- Needed: 1,000 a year, one per robot, to drive the robot's swing axis from its motor.
- Datum: the motor's flange face. The shaft is 35.01 mm in diameter, with a shoulder at 6 mm, a circlip whose near face is at 75 mm, and a 10 mm key.
- The driven wheel has 80 teeth, module 3, 20° pressure angle. Its teeth lie from 48 to 76 mm, and its axis is 153 mm from the motor's.
- The motor is fitted and removed with this part on, through a bore of 114 mm.
- Torque: 35 N m continuous, 66 N m while speeding up, both ways, and up to 102 N m in a fault. Speed up to 3,640 rpm.
- It runs in oil. A reducer of 60 to 1 follows the wheel, and the tool is 3.2 m from the swing axis.

Centre distance and wheel leave 153 × 2 / 3 − 80 = 22 teeth. The tip diameter of 72 passes the motor's bore easily.

The torque reverses all day, so a key alone would work loose. I bore the pinion to 34.97 and shrink it on. With 0.04 of interference over 69 mm it holds some 800 N m by friction, and the key only secures it. Its keyway is 0.08 wide of the key for that reason.

The teeth are 30 wide, at the outer end, and 27 of that meets the wheel. A collar of 49 diameter and 39 long fills the rest, so the pinion sits between shoulder and circlip.

At 66 N m the tooth force is 2,000 N, about 75 MPa at the root. Case-hardened 16MnCr5 has ample reserve for that and for wear. It is turned, hobbed, hardened and ground. Each tooth is 0.18 thin. The wheel's 60 to 1 reducer shrinks that play to a fraction of a millimetre at the tool.

CAD program (build123d, mm):

```python
"""Pinion 1. z = 0 is its toothed outer end, 75 from the motor's flange face; z runs back toward the motor."""

from collections import namedtuple
from math import acos, atan2, cos, degrees, dist, pi, radians, sin, tan
from build123d import *

KEY = {16: (5, 2.3), 24: (8, 3.3), 30: (8, 3.3), 35: (10, 3.3), 120: (16, 4.3)}  # DIN 6885: width, depth in the hub
SHRINK = 0.03
D10 = 0.08  # DIN 6885: on the width of the keyway in a gear that is shrunk on its shaft; the shrink fit carries the torque, and the key only secures it
GRIP = 0.04  # on the diameter of a pressed pin, shaft or bearing ring
LEAD = 1  # lead-in chamfers
WAYS = {  # the plane that looks that way, and the signs of the second coordinate and of the height on it
    "+Z": (Plane.XY, 1, 1), "-Z": (Plane((0, 0, 0), (1, 0, 0), (0, 0, -1)), -1, -1),
    "-Y": (Plane.XZ, 1, -1), "+Y": (Plane((0, 0, 0), (1, 0, 0), (0, 1, 0)), -1, 1),
    "+X": (Plane.YZ, 1, 1), "-X": (Plane((0, 0, 0), (0, 1, 0), (-1, 0, 0)), -1, -1),
}
ACROSS = {"X": WAYS["+X"], "Y": WAYS["-Y"], "Z": WAYS["+Z"]}
CENTRE = (0, 0)


def polar(radius, angle, about=CENTRE):
    return (about[0] + radius * cos(radians(angle)), about[1] + radius * sin(radians(angle)))


def heading(a, b):
    return degrees(atan2(b[1] - a[1], b[0] - a[0]))


def wraps(circles):
    """The angles at which a band meets and leaves each circle (x, y, r), anticlockwise; r < 0 is a hollow."""
    leave = [heading(a, b) - degrees(acos((a[2] - b[2]) / dist(a[:2], b[:2]))) for a, b in zip(circles, circles[1:] + circles[:1])]
    return [(a, a + (b - a) % 360 - 360 * (c[2] < 0)) for c, a, b in zip(circles, leave[-1:] + leave, leave)]


def band(circles):
    """The face inside a band laid round circles: arcs and their tangents."""
    if len(circles) == 1:
        return Face(Wire.make_circle(circles[0][2], Plane((*circles[0][:2], 0))))
    arcs = [Edge.make_three_point_arc(*(polar(c[2], t, c) for t in (a, (a + b) / 2, b))) for c, (a, b) in zip(circles, wraps(circles))]
    return Face(Wire([e for a, b in zip(arcs, arcs[1:] + arcs[:1]) for e in (a, Edge.make_line(a @ 1, b @ 0))]))


def section(points):
    """The face inside (x, y) points; a third number rounds that corner."""
    face = Face(Wire.make_polygon([p[:2] for p in points]))
    for x, y, r in (p for p in points if len(p) == 3):
        face = face.fillet_2d(r, [face.vertices().sort_by_distance((x, y, 0))[0]])
    return face


def turned(axis, points, at=CENTRE):
    """A profile of (radius, height) revolved about an axis."""
    plane, _, up = ACROSS[axis]
    face = section([(p[0], up * p[1], *p[2:]) for p in points])
    return Solid.revolve(face.moved(Plane.XZ.location), 360, Axis.Z).moved(plane.location * Location((*at, 0)))


def prism(axis, outline, low, high):
    """A face, or a band of circles, extruded from one height to another."""
    plane, _, up = ACROSS[axis]
    face = outline if isinstance(outline, Face) else band(outline)
    return Solid.extrude(face.moved(Location((0, 0, up * low))), (0, 0, up * (high - low))).moved(plane.location)


def rod(axis, d, low, high, at=CENTRE):
    return prism(axis, [(*at, d / 2)], low, high)


def block(x0, x1, y0, y1, z0, z1):
    return Solid.make_box(x1 - x0, y1 - y0, z1 - z0, Plane((x0, y0, z0)))


def cut(*solids):
    add(list(solids), mode=Mode.SUBTRACT)


Gear = namedtuple("Gear", "module teeth width backlash", defaults=(0.06,))  # backlash: off each tooth, as a share of the module


def toothed(g):
    """An involute spur gear, 20 degrees, with a tooth on +x."""
    pitch = g.module * g.teeth / 2
    base, tip, root = pitch * cos(radians(20)), pitch + g.module, pitch - 1.25 * g.module
    roll = lambda r: tan(acos(base / r)) - acos(base / r) if r > base else 0
    angle = lambda r: (pi / 2 - g.backlash) / g.teeth + roll(pitch) - roll(r)
    half = lambda r: degrees(angle(r) * max(1, base / r))
    start = max(base, root)
    radii = [start + (tip - start) * k for k in (0, 0.15, 0.4, 0.7, 1)]
    edges, step = [], 360 / g.teeth
    for a in (step * k for k in range(g.teeth)):
        edges += [Edge.make_spline([Vector(polar(r, a + s * half(r))) for r in radii]) for s in (-1, 1)]
        edges += [Edge.make_line(polar(root, a + s * half(root)), polar(start, a + s * half(start))) for s in (-1, 1) if start > root]
        edges += [Edge.make_three_point_arc(*(polar(tip, a + s * half(tip)) for s in (-1, 0, 1))),
                  Edge.make_three_point_arc(*(polar(root, a + t) for t in (half(root), step / 2, step - half(root))))]
    return prism("Z", Face(Wire(edges)), 0, g.width)


def keyway(d, low, high, play=0.0, wider=0.0):
    half = (KEY[d][0] + wider) / 2 - play
    return block(0, d / 2 + KEY[d][1] - 10 * play, -half, half, low, high)


Motor = namedtuple("Motor", "name side length flange pilot circle screw shaft reach rated peak kg seal")
MAIN_MOTOR = Motor("AC servo motor 180, 400 V, 35 N m at 25 A, 5.5 kW continuous, 22 kW in a move, up to 4000 rpm, with 24 V brake and resolver", 174, 270, 18, 114, 200, 12, 35, 80, 35, 102, 27, 130)
WRIST_MOTOR = Motor("AC servo motor 130, 2.5 kW, 10 N m, up to 4000 rpm, with 24 V brake and resolver", 130, 220, 12, 110, 145, 8, 24, 65, 10, 28, 13, 116)
SHAFT_SHOULDER = 6
CLIP_END = 5
GEARHEAD_SHAFT = 30
PINION_1 = Gear(3, 22, 30)
WHEEL_4, IDLER_4, PINION_4 = Gear(4, 68, 40, 0.02), Gear(4, 30, 38, 0.02), Gear(4, 17, 42, 0.02)
WHEEL_5, IDLER_5, PINION_5 = Gear(2.5, 61, 20), Gear(2.5, 71, 20), Gear(2.5, 41, 20)  # the pinion comes out through its motor's pilot
REAR_BEARING = (120, 165, 29)
IDLER_BEARING = (30, 62, 16)


def hub_radius(bore):
    return round(bore) / 2 + (14 if bore > 100 else 7)


def gear_profile(g, bore, hub=0, step=0):
    """A gear's blank. hub: a collar of that height on its upper side; step: a shoulder for a bearing at its lower side."""
    r, a, top = g.module * (g.teeth / 2 + 1), bore / 2, g.width + hub
    collar = [(hub_radius(bore), g.width), (hub_radius(bore), top)] if hub else []
    return [(a - 3 if step else a + LEAD, 0), (r, 0), (r, g.width), *collar, (a + LEAD, top), (a, top - LEAD), *([(a, step), (a - 3, step)] if step else [(a, LEAD)])]


def pinion_hub(g, m):
    """A motor's pinion reaches from the shaft's shoulder to its circlip."""
    return m.reach - CLIP_END - SHAFT_SHOULDER - g.width


GEARS = {  # gear, bore, collar, shoulder; the pinions and wheel 5 are shrunk on warm, so that no bearing takes the force
    "Pinion 1": (PINION_1, MAIN_MOTOR.shaft - SHRINK, pinion_hub(PINION_1, MAIN_MOTOR), 0), "Pinion 4": (PINION_4, GEARHEAD_SHAFT - SHRINK, 0, 0),
    "Idler 4": (IDLER_4, IDLER_BEARING[1] - GRIP, 0, 4), "Wheel 4": (WHEEL_4, REAR_BEARING[0], 6, 0),
    "Pinion 5": (PINION_5, WRIST_MOTOR.shaft - SHRINK, pinion_hub(PINION_5, WRIST_MOTOR), 0), "Idler 5": (IDLER_5, IDLER_BEARING[1] - GRIP, 0, 2), "Wheel 5": (WHEEL_5, WRIST_MOTOR.shaft - SHRINK, 0, 0),
}


def key_turns(name):
    return (0, 180) if name == "Wheel 4" else (0,)


def key_room(name):
    """The two keys of wheel 4 carry torque, and fit closely."""
    return 0 if name == "Wheel 4" else D10


name = "Pinion 1"

g, bore, hub, step = GEARS[name]
with BuildPart() as part:
    add(toothed(g))
    add(rod("Z", 2 * hub_radius(bore) + 2, 0, g.width + hub) if hub else [])
    add(turned("Z", [(r + 1 if r > hub_radius(bore) else r, z) for r, z in gear_profile(g, bore, hub, step)]), mode=Mode.INTERSECT)
    if not step:
        cut(*(keyway(round(bore), 0, g.width + hub, wider=key_room(name)).rotate(Axis.Z, turn) for turn in key_turns(name)))

result = part.part
```
